- Drives a beam along a fixed rack, 360 mm of travel at up to 300 mm/s.
- Datum: the motor's axis, on the base sheet's top; heights upward.
- Rack: acetal, module 1, 20° pressure angle, 10 mm high, pitch line 10 mm from the axis.
- Motor: above, its face at 25 mm, shaft pointing down, 5 mm across and 24 mm long, with a flat on the last 15 mm.
- Beam: its floor lies from 16 to 19 mm, with a 22.3 mm hole round the axis. Motor and pinion should go in through it as one.
- Force at the rack: 20 N, peak 40 N.
- Damp, crumbs, no regular greasing.
- 300 a year.

A pitch radius of 10 mm at module 1 means 20 teeth. The tip circle is then 22 mm, which just passes the 22.3 mm hole, so the pinion can be fixed to the motor on the bench.

The teeth are 8 mm wide and sit 2 mm above the base, ending level with the rack's top. At the 40 N peak the root stress is about 40/(8 × 1 × 0.32) = 16 MPa, low for both pinion and acetal rack. Stainless 303 machines well, does not rust in the damp, and runs dry against acetal.

A 16 mm hub continues upward to a total length of 14.5 mm. It carries an M3 set screw 13.3 mm above the base, which bears on the shaft's flat. That height falls between the rack's top and the beam.

The blank is turned and bored, the thread tapped and the teeth hobbed; the smaller hub lets the hob run out.

The model, in build123d:

```python
"""Rack pinion. It stands about the motor's axis; z = 0 is the teeth's lower face, 2 mm above the base sheet's top, and z points up."""

import math
from build123d import *

RACK_TEETH = 20
RACK_PINION_HUB = (16, 14.5)
RACK_SET_Z = 11.3
MODULE = 1
BACKLASH = 0.08
GEAR_FACE = 8
SHAFT_PLAY = 0.02


def polar(radius, degrees, about=(0, 0)):
    return about[0] + radius * math.cos(math.radians(degrees)), about[1] + radius * math.sin(math.radians(degrees))


CUT = Mode.SUBTRACT


def across(axis, at):
    """The sketch plane square to an axis; its coordinates are the other two, in the order x, y, z."""
    return {"X": Plane.YZ.offset(at), "Y": Plane.XZ.offset(-at), "Z": Plane.XY.offset(at)}[axis]


def prism(sketch, axis, start, end):
    with BuildPart() as body:
        with BuildSketch(across(axis, start)):
            add(sketch)
        extrude(amount=(end - start) * (-1 if axis == "Y" else 1))
    return body.part


def pins(axis, span, spots, d, mode=Mode.ADD):
    with Locations(across(axis, sum(span) / 2)):
        with Locations(*spots):
            Cylinder(d / 2, abs(span[1] - span[0]), mode=mode)


def holes(axis, span, spots, d):
    pins(axis, span, spots, d, CUT)


def toothed(teeth):
    """An involute wheel of 20 degrees with a tooth on +x."""
    pitch, alpha = MODULE * teeth / 2, math.radians(20)
    base, tip, root = pitch * math.cos(alpha), pitch + MODULE, pitch - 1.25 * MODULE

    def half(r):
        roll = math.acos(min(base / r, 1))
        return math.degrees((math.pi * MODULE / 2 - BACKLASH) / (2 * pitch) + math.tan(alpha) - alpha - math.tan(roll) + roll)

    start = max(base, root)
    flank, edges = (start, (start + tip) / 2, tip), []
    for at in (360 * k / teeth for k in range(teeth)):
        edges += [Edge.make_three_point_arc(*[polar(r, at + side * half(r)) for r in flank]) for side in (-1, 1)]
        edges += [Edge.make_three_point_arc(*[polar(tip, at + side * half(tip)) for side in (-1, 0, 1)])]
        edges += [Edge.make_three_point_arc(*[polar(root, at + a) for a in (half(start), 180 / teeth, 360 / teeth - half(start))])]
        if start > root:
            edges += [Edge.make_line(polar(root, at + side * half(start)), polar(start, at + side * half(start))) for side in (-1, 1)]
    face = Face(Wire.combine(edges)[0])
    return face if face.normal_at().Z > 0 else -face


hub, long = RACK_PINION_HUB
with BuildPart() as pinion:
    add(prism(toothed(RACK_TEETH), "Z", 0, GEAR_FACE))
    pins("Z", (GEAR_FACE, long), [(0, 0)], hub)
    holes("Z", (0, long), [(0, 0)], 5 + SHAFT_PLAY)
    holes("X", (0, hub), [(0, RACK_SET_Z)], 3)

result = pinion.part
```
